This bracket steadies the inner end of the pin that anchors a lift actuator to a mower's side wall. The pin's axis is the datum and runs square to the wall.

The actuator's eye is 20 mm wide, 10 mm in radius and centred 26.5 mm from the wall. The rest of the actuator lies forward, so the space behind the eye is free. Its gear housing starts 14 mm ahead of the pin's axis and reaches 47.5 mm from the wall. The pin is a shoulder screw, 8 mm in diameter, screwed tight into a boss on the wall. Its shoulder ends 41 mm from the wall, under the head. The boss takes the push; at the actuator's 1,800 N peak, allow 100 N along the machine on your piece.

It should also hold the clip for the work lamp's cable on an M5 screw and nut. Wet and dusty. 1,000 a year.

Between the eye's inner face, 36.5 mm from the wall, and the screw head at 41 mm there is 4.5 mm. A 4 mm sheet fits there with 0.5 mm of play, so the thickness is settled. I use S235, laser cut and bent once into an L, with the short leg welded to the wall.

The strip is 24 mm high and rounded at 12 mm about the pin, whose hole is 8.2 mm. The leg to the wall bends under 100 N × 39 mm; over 24 × 4² / 6 = 64 mm³ that is 61 MPa.

The leg's far face stands 40 mm behind the pin. That leaves room for the clip's 5.5 mm hole at 21 mm, where the nut clears both the actuator's eye and the bend. Powder coat protects it with the wall.

The part in build123d (millimetres):

```python
"""Actuator ear. About the actuator's rear pin, with x toward the wall."""

from build123d import *

PLATE = 4
CLEAR = {3: 3.4, 4: 4.5, 5: 5.5, 6: 6.6, 8: 9, 10: 11}  # clearance holes
INNER = 281
PIN_HOLE = 8.2
EAR_X = 240
EAR_WEB = 38
EAR_H = 24
EAR_CLIP = 21


def outline(*corners):
    """A polygon; a corner with a third number is rounded to that radius."""
    with BuildSketch() as sketch:
        points = [c[:2] for c in corners]
        turn = sum(a[0] * b[1] - a[1] * b[0] for a, b in zip(points, points[1:] + points[:1]))
        Polygon(*(points if turn > 0 else points[::-1]), align=None)
        for corner in corners:
            if len(corner) > 2 and corner[2]:
                fillet(sketch.vertices().sort_by_distance((*corner[:2], 0))[0], corner[2])
    return sketch.sketch


def folded(t, *corners):
    """The section of a sheet of thickness t along its middle line; a corner's third number is its inside radius (t if left out)."""
    points = [Vector(*c[:2]) for c in corners]
    ways = [(b - a).normalized() for a, b in zip(points, points[1:])]
    left, right = [], []
    for point, corner, before, after in zip(points, corners, [ways[0], *ways], [*ways, ways[-1]]):
        mitre = Vector(-before.Y - after.Y, before.X + after.X) * (t / 2 / (1 + before.dot(after)))
        turn, inside = before.cross(after).Z, corner[2] if len(corner) > 2 else t
        radii = (0, 0) if abs(turn) < 1e-9 else (inside, inside + t) if turn > 0 else (inside + t, inside)
        left.append(((point + mitre).X, (point + mitre).Y, radii[0]))
        right.append(((point - mitre).X, (point - mitre).Y, radii[1]))
    return outline(*right, *left[::-1])


reach = INNER - EAR_X
with BuildPart() as ear:
    extrude(folded(PLATE, (PLATE / 2, -EAR_H), (PLATE / 2, EAR_WEB), (reach, EAR_WEB)), EAR_H / 2, both=True)
    with BuildSketch(Plane.YZ):
        with Locations((EAR_WEB, 0)):
            SlotCenterToCenter(2 * EAR_WEB, EAR_H)
        Circle(PIN_HOLE / 2, mode=Mode.SUBTRACT)
        with Locations((EAR_CLIP, 0)):
            Circle(CLEAR[5] / 2, mode=Mode.SUBTRACT)  # for a cable clip
    extrude(amount=reach, mode=Mode.INTERSECT)

result = ear.part
```
